- This rod pulls on a robot's lower arm and squeezes a pair of springs as it goes.
- Datum: its rear end, which rests in a spring plate. The plate has a 22 mm hole for an M20 bolt, and is 22 mm thick there.
- The other end meets an eye at z = 505, which has an M20 thread on the same axis.
- Between them it slides 176 mm through the spring housing's nose, which has a 44.5 mm bore, 44 long, for a plain bush 38 long.
- Pull: 11 to 30 kN, changing at each robot cycle, two shifts a day.
- Carton dust settles on the part that slides out.
- Yearly need: 300.

A plain bar does this job if its ends are threaded inside, so that nothing larger than the bush has to pass through it. I choose 38.1 mm bright bar of C45. It runs in a standard PTFE-lined bush that fills the 44.5 mm bore.

Pull is 30 kN. Round an M20 hole the bar keeps π/4 × (38.1² − 20²) = 826 mm², so it sees 36 MPa. The M20 screws are the weaker link, at 30,000 / 245 = 122 MPa, and are to be tightened well so that the changing load hardly reaches them.

The rear thread is 42 mm deep for the plate's bolt. The front one is 36 mm deep and takes 32 mm of a stud.

The bar is sawn slightly long, faced square to 505 mm and tapped at both ends, as screws that are tightened well need flat seats. The front end is pushed through the bush, where a sharp edge would cut the PTFE lining. So that end has a chamfer 3 mm long at 20° to the axis, which brings it down to 35.9 mm, and both edges of the chamfer are rounded to 1 mm. This leaves the eye a flat seat 34.5 mm across. Hard chrome protects the sliding surface from dust and rust.

CAD program (CadQuery, mm):

```python
"""Balancer rod."""

import math
import cadquery as cq

POINT = 140  # of drills
PITCH = {20: 2.5}


def tapped(d, depth):
    """A tapped hole's cutter, down from the origin."""
    r, pitch = d / 2, PITCH[d]
    core = round(d - pitch + 0.01, 1) / 2
    drill_depth = depth + 2 * pitch
    tip_depth = drill_depth + core / math.tan(math.radians(POINT / 2))
    return (
        cq.Workplane("XZ")
        .polyline([(0, 0), (r, 0), (r, -depth), (core, -depth), (core, -drill_depth), (0, -tip_depth)])
        .close()
        .revolve(360, (0, 0), (0, 1))
    )


ROD_D = 38.1
LEAD_LONG, LEAD_ANGLE, LEAD_ROUND = 3, 20, 1  # the front end's chamfer, which spares the bush's lining
STUD_LONG = 64
ROD_LONG, SPRING_PLATE_THICK = 505, 22
BOLT_SIZE, BOLT_LONG = 20, 60
BOLT_DEPTH = math.ceil(BOLT_LONG - SPRING_PLATE_THICK + 1.6 * PITCH[BOLT_SIZE])
corners = [(0, 0), (ROD_D / 2, 0), (ROD_D / 2, ROD_LONG - LEAD_LONG),
           (ROD_D / 2 - LEAD_LONG * math.tan(math.radians(LEAD_ANGLE)), ROD_LONG), (0, ROD_LONG)]

result = (
    cq.Workplane("XZ")
    .polyline(corners)
    .close()
    .revolve(360, (0, 0), (0, 1))
    .edges("%CIRCLE and (not <Z)")
    .fillet(LEAD_ROUND)
    .cut(tapped(BOLT_SIZE, BOLT_DEPTH).rotate((0, 0, 0), (1, 0, 0), 180))
    .cut(tapped(20, STUD_LONG / 2 + 4).translate((0, 0, ROD_LONG)))
)
```
